After the rollers have gone into a crossed roller bearing, this piece closes the 9 mm H6 radial hole in the outer ring and completes the raceway there. Taking the bearing's centre as datum, the ring runs from a radius of 42.8 mm to 55 mm, the rollers of 6 × 5.8 mm circle at 42.4 mm in a 90° groove centred on the hole, and a 4 mm dowel, parallel to the bearing's axis, crosses the hole at 51 mm. A passing roller presses at 45° with up to 0.65 kN; the ring's outside is a ground register that nothing may stand out from, grease must stay in, and a workshop must be able to draw the piece out at overhaul (3,000 a year).

Rollers run over its nose, so the plug is 100Cr6, turned from bar, hardened at the nose and ground.

A step at the joint would mark every roller that passes. The plug is therefore ground to 8.995 mm for a close fit, pinned in its own ring, and only then is the groove ground through both. From then on, the two stay together. Sealant closes the remaining film of clearance.

The dowel fixes the depth, through a hole ground to 3.99 mm for a tight fit, but it lets the plug in either way round. Put back half a turn out once the rollers are in, the plug's groove would no longer match the ring's, and a plain outer end wouldn't show which way is right. Before the groove is ground, a 1 mm dot is therefore etched 0.05 mm deep in the plug's outer end, on the side where the dowel's hole ends blind in the ring. The ring's designer is asked for a like dot in the ring's ground outside, on the same side and 6.5 mm from the hole's axis. The two are lined up at every fitting; both are sunk, so neither stands out from the register. The roller's outward push is 0.65 × cos 45° = 0.46 kN, which the dowel takes in shear at two places.

The plug is 11.9 mm long and ends 0.3 mm below the ring's outside, so it never stands out from the register. An M3 thread in the outer end takes a puller screw. Its drilling opens into the dowel hole, and the dowel has to come out first in any case.

The model, in OpenSCAD:

```openscad
// Loading plug. Closes the loading hole. Its piece of raceway is ground with the ring's, pinned in place. It lies along X, with the bearing's centre as its origin.

$fn = 96;

UNIT_D = 110;
M3 = 3;
M3_CORE = 2.5;
DRILL_POINT = 140;
EDGE = 0.3;  // edge break
ROLLER_PCD = 84.8;
ROLLER_D = 6;
RACE_DEPTH = ROLLER_D / sqrt(2);  // from the roller circle to the apex of either groove
RELIEF_W = 0.8;  // room for the wheel and for grease at each apex
RELIEF_DEPTH = 4.4;
OUTER_BORE = 85.6;
PLUG_D = 9;  // H6/g5
PLUG_PLAY = 0.005;
PLUG_SINK = 0.3;
PLUG_END = UNIT_D / 2 - PLUG_SINK;
PULL_THREAD = 2.8;  // depths of the M3 hole by which the plug is set and drawn
PULL_DRILL = 3.7;
PIN_AT = 51;
PIN_SEAT = 3.99;  // ground through ring and plug together, and tight in both
MARK_D = 1;  // etched dot, lined up with the ring's: the pin alone lets the plug in half a turn out
MARK_DEPTH = 0.05;
MARK_AT = 2.85;

eps = 0.01;
tip = OUTER_BORE / 2;

// A 90 degree groove with its relief, in an outer ring whose land has that diameter.
module raceway(land_d) {
    mouth = RACE_DEPTH - (land_d - ROLLER_PCD) / 2;
    flank = [
        [land_d / 2, mouth],
        [ROLLER_PCD / 2 + RACE_DEPTH - RELIEF_W / 2, RELIEF_W / 2],
        [ROLLER_PCD / 2 + RELIEF_DEPTH, RELIEF_W / 2]
    ];
    rotate_extrude($fn = 720)
        polygon(concat(
            [for (p = flank) [p[0], -p[1]]],
            [for (i = [2:-1:0]) flank[i]]
        ));
}

function point_length(d) = d / 2 / tan(DRILL_POINT / 2);

// A drilled hole that runs down from z = 0 and ends in the drill's point, with its thread.
module blind_hole(d, depth, thread_d, thread_depth) {
    rotate_extrude()
        polygon([
            [0, eps],
            [thread_d / 2, eps],
            [thread_d / 2, -thread_depth],
            [d / 2, -thread_depth],
            [d / 2, -depth],
            [0, -depth - point_length(d)]
        ]);
}

module plug_blank() {
    r = (PLUG_D - PLUG_PLAY) / 2;
    length = PLUG_END - tip;
    translate([tip, 0, 0])
        rotate([90, 0, 90])
            rotate_extrude()
                polygon([
                    [0, 0],
                    [r, 0],
                    [r, length - EDGE],
                    [r - EDGE, length],
                    [0, length]
                ]);
}

difference() {
    plug_blank();
    raceway(OUTER_BORE - EDGE);
    translate([PLUG_END, 0, 0])
        rotate([90, 0, 90]) {
            blind_hole(M3_CORE, PULL_DRILL, M3, PULL_THREAD);
            translate([0, MARK_AT, -MARK_DEPTH])  // toward the blind end of the pin's hole
                cylinder(d = MARK_D, h = MARK_DEPTH + eps);
        }
    translate([PIN_AT, 0, 0])
        cylinder(d = PIN_SEAT, h = PLUG_D + 2, center = true);
}
```
